Covering the torso side of a serving robot's fixed left arm, this shell half meets its outer half on an upright plane, x = 0, 164 mm left of the robot's middle. Inside runs a 20 mm steel tube that comes out of the torso at height 1,100 mm, drops at y = 0 and turns forward at height 858 to y = -314, with 40 mm bends and a 24 mm wide plate on the forearm up to height 874; it carries the tray, so the shell takes only knocks. Soft sleeves rise through the top of the hand on the plane x = 0, 24 mm across at y = -190 and -305 and 15 mm at y = -154, and must be sealed. Plastic strips 2 mm thick are bonded behind the seam: one 14 mm wide along the forearm's underside and up the back of the arm, and one 12 mm wide up the front of the upper arm. The tray's underside is at 891, and the torso's flank lies about 23 mm inboard at the shoulder. Spills must not collect inside; 300 a year.

With no load to carry, the shell needs only shape and a paintable face, so I form it from ABS sheet with a 3 mm wall, 2.5 mm on the shoulder's flat top. Its sides lean in 2 degrees from the seam, but that flat top lies along the draw and has no draft. The hollow mould must therefore be set so that the draw falls 1 degree toward the seam, which leaves about 1 degree on the top and on the underside. The flat at the fingertips has no draft either, but is only 6 mm deep and shrinks clear.

The hand's top stays near 884 mm, which leaves 7 mm under the tray for sag, and its underside leaves about 8 mm below the tube. The forearm is deep enough to clear the 24 mm plate.

Each sleeve's hole is split by the seam, half in each shell, so the arm closes round the tube. The holes are 23.5 and 14.5 mm, half a millimetre under the sleeves, which seals them by squeeze.

At the shoulder the shell widens and is trimmed to the torso's surface with a 0.15 mm gap for adhesive, so the joint can be filled and painted over. A 6 mm drain sits at the elbow's lowest point, 10.5 mm off the seam, so that its edge clears the 14 mm strip by 0.5 mm.

CAD program (build123d, mm):

```python
"""Left arm inner."""

import functools
import math
from build123d import *

HIGH = (Align.CENTER, Align.CENTER, Align.MAX)
BODY_WALL = 3
DRAFT = 2  # degrees by which a half shell leans in from its seam
SEAM = 0.15
FAR = 600  # a cut of this size passes through any shell
BODY_Y = -18  # the torso's middle lies ahead of the arm's tube
FRONT, BACK, LEFT, RIGHT = 270, 90, 0, 180  # angles round a section
TORSO_ROWS = [(815, 97, 70, 116, 2.5, 2.5), (860, 92, 68, 114, 2.5, 2.6), (900, 88, 63, 110, 2.6, 2.8), (920, 90, 70, 106, 2.7, 3),
              (965, 125, 108, 92, 3, 3.8), (1030, 138, 156, 84, 3.2, 4), (1085, 140, 118, 84, 3.2, 4), (1130, 142, 80, 84, 3, 4),
              (1166, 145, 60, 76, 2.6, 3), (1178, 105, 55, 62, 2.3, 2.3), (1187, 58, 52, 53, 2, 2), (1198, 50, 50, 50, 2, 2), (1232, 50, 50, 50, 2, 2)]
ARM_X, ARM_TOP = 164, 1161.5
ARM_ROWS = [(-346, 869, -346, 859, 6, 6, 2), (-346, 880, -346, 845, 22, 22, 2.3), (-322, 884, -322, 836, 33, 33, 2.5), (-270, 884, -270, 837, 33, 33, 2.5),
            (-220, 884, -220, 838, 25, 25, 2.3), (-170, 883, -170, 829, 27, 27, 2.3), (-100, 883, -100, 813, 31, 31, 2.3), (-68, 884, -40, 806, 32, 32, 2.3),
            (-55, 887, 16, 814, 33, 33, 2.3), (-51, 897, 29, 855, 32, 32, 2.3), (-51, 915, 29, 905, 32, 32, 2.3), (-53, 960, 31, 960, 32, 35, 2.3),
            (-63, 1040, 35, 1040, 33, 48, 2.3), (-69, 1105, 41, 1105, 34, 64, 2.3), (-66, 1143, 38, 1143, 32, 70, 2.3), (-42, 1162, 14, 1162, 14, 60, 2.2),
            (-22, 1162, -6, 1162, 6, 45, 2)]
TRAY_Z = 891
CUSHION_Y = (-190, -305)
CUSHION_D = 20
WRIST_CABLE_Y = -154
SLEEVE_WALL, SLEEVE_SQUEEZE, WRIST_BORE = 2, 0.25, 11  # silicone sleeves seal the arms round the cushions and round the tray's lead
CUSHION_HOLE, WRIST_HOLE = (bore + 2 * (SLEEVE_WALL - SLEEVE_SQUEEZE) for bore in (CUSHION_D, WRIST_BORE))
DRAIN_D, DRAIN_X, DRAIN_Y, DRAIN_Z = 6, 10.5, -38, 812  # each half of an arm drains at the elbow's lowest point, beside the strip


def level(rows, y=0):
    """A cage: for each row the front, widest and back point (y, z), then half width and the two fullnesses."""
    return tuple((y - front, z, y, z, y + back, z, half, *full) for z, half, front, back, *full in rows)


def bent(rows):
    """A cage from rows that give the front and the back point."""
    return tuple((y0, z0, (y0 + y1) / 2, (z0 + z1) / 2, y1, z1, half, n, n) for y0, z0, y1, z1, half, n in rows)


TORSO = level(TORSO_ROWS, BODY_Y)
ARM_INSIDE = bent([(*r[:4], *r[5:]) for r in ARM_ROWS])


def blend(cage, t):
    """The row at t (0 to 1) on the cubic B-spline that the cage controls."""
    knots = [0] * 3 + list(range(len(cage) - 2)) + [len(cage) - 3] * 3
    t *= len(cage) - 3
    k = min(max(int(t), 0), len(cage) - 4)
    rows = cage[k:k + 4]
    for depth in (1, 2, 3):
        shares = [(t - knots[k + j]) / (knots[k + j + 4 - depth] - knots[k + j]) for j in range(depth, 4)]
        rows = [[u + (v - u) * share for u, v in zip(a, b)] for a, b, share in zip(rows, rows[1:], shares)]
    return rows[0]


def skin_point(cage, t, angle, inset=0.0, side=None):
    """The point at t along the body and at an angle round it, inset along the normal. side: the half whose draft it has."""
    if inset:
        round_it = skin_point(cage, t, angle + 0.5, 0, side) - skin_point(cage, t, angle - 0.5, 0, side)
        along_it = skin_point(cage, t + 1e-4, angle, 0, side) - skin_point(cage, t - 1e-4, angle, 0, side)
        return skin_point(cage, t, angle, 0, side) - round_it.cross(along_it).normalized() * inset
    y0, z0, y1, z1, y2, z2, half, n_front, n_back = blend(cage, t)
    c, s = math.cos(math.radians(angle)), math.sin(math.radians(angle))
    n = n_back if s > 0 else n_front
    r = (abs(c) ** n + abs(s) ** n) ** (-1 / n)
    u, v, length = r * c, r * s, math.hypot(y2 - y0, z2 - z0) / 2
    lean = math.tan(math.radians(DRAFT)) * (abs(v) if side is None else r * math.cos(math.radians(angle - side)))
    u, v = (u, v * (1 - lean * half / length)) if side in (LEFT, RIGHT) else (u * (1 - lean * length / half), v)
    y, z = (mid + v * (back - front) / 2 + v * v * ((back + front) / 2 - mid) for front, mid, back in ((y0, y1, y2), (z0, z1, z2)))
    return Vector(half * u, y, z)


@functools.cache
def skin(cage, inset=0.0, side=None, points=24):
    """The solid lofted through the cage's sections, inset by a wall. With side: that half only, a little past its seam."""
    count = max(4 * (len(cage) - 3), 6)
    angles = [BACK + 360 * j / points for j in range(points)] if side is None else [side + 210 * (j / points - 0.5) for j in range(points + 1)]
    sections = []
    for k in (0, 0.25, 0.55, *range(1, count), count - 0.55, count - 0.25, count):
        ring = [skin_point(cage, k / count, angle, inset, side) for angle in angles]
        if k in (0, count):  # the ends are flat
            way = (skin_point(cage, k / count, BACK) - skin_point(cage, k / count, FRONT)).cross(Vector(1, 0, 0)).normalized()
            height = skin_point(cage, k / count, angles[points // 2], inset, side).dot(way)
            ring = [p + way * (height - p.dot(way)) for p in ring]
        curve = Edge.make_spline(ring, periodic=side is None, parameters=list(range(points + 1)))
        sections.append(Wire([curve] if side is None else [curve, Edge.make_line(ring[-1], ring[0])]))
    return Solid.make_loft(sections)


def block(x=(-FAR, FAR), y=(-FAR, FAR), z=(0, 3 * FAR)):
    return Solid.make_box(x[1] - x[0], y[1] - y[0], z[1] - z[0], Plane((x[0], y[0], z[0])))


@functools.cache
def arm_half(cage, side):
    """A half of the left arm, with its seam on x = 0, and without the hole for the tray's lead."""
    with BuildPart() as arm:
        add(skin(cage, 0, side, 16) & block(x=(SEAM / 2, FAR) if side == LEFT else (-FAR, -SEAM / 2), z=(0, ARM_TOP)))
        add(skin(cage, BODY_WALL, side, 16), mode=Mode.SUBTRACT)
        with Locations(*[(0, y, TRAY_Z) for y in CUSHION_Y]):
            Cylinder(CUSHION_HOLE / 2, 20, align=HIGH, mode=Mode.SUBTRACT)
        with Locations((DRAIN_X if side == LEFT else -DRAIN_X, DRAIN_Y, DRAIN_Z)):
            Cylinder(DRAIN_D / 2, 20, mode=Mode.SUBTRACT)
        if side == RIGHT:  # the shoulder is faired onto the torso
            add(Pos(-ARM_X, 0, 0) * skin(TORSO, -SEAM, points=48), mode=Mode.SUBTRACT)
    return arm.part


half = arm_half(ARM_INSIDE, RIGHT)

with BuildPart() as arm:
    add(half)
    with Locations((0, WRIST_CABLE_Y, TRAY_Z)):
        Cylinder(WRIST_HOLE / 2, 20, align=HIGH, mode=Mode.SUBTRACT)

result = arm.part
```
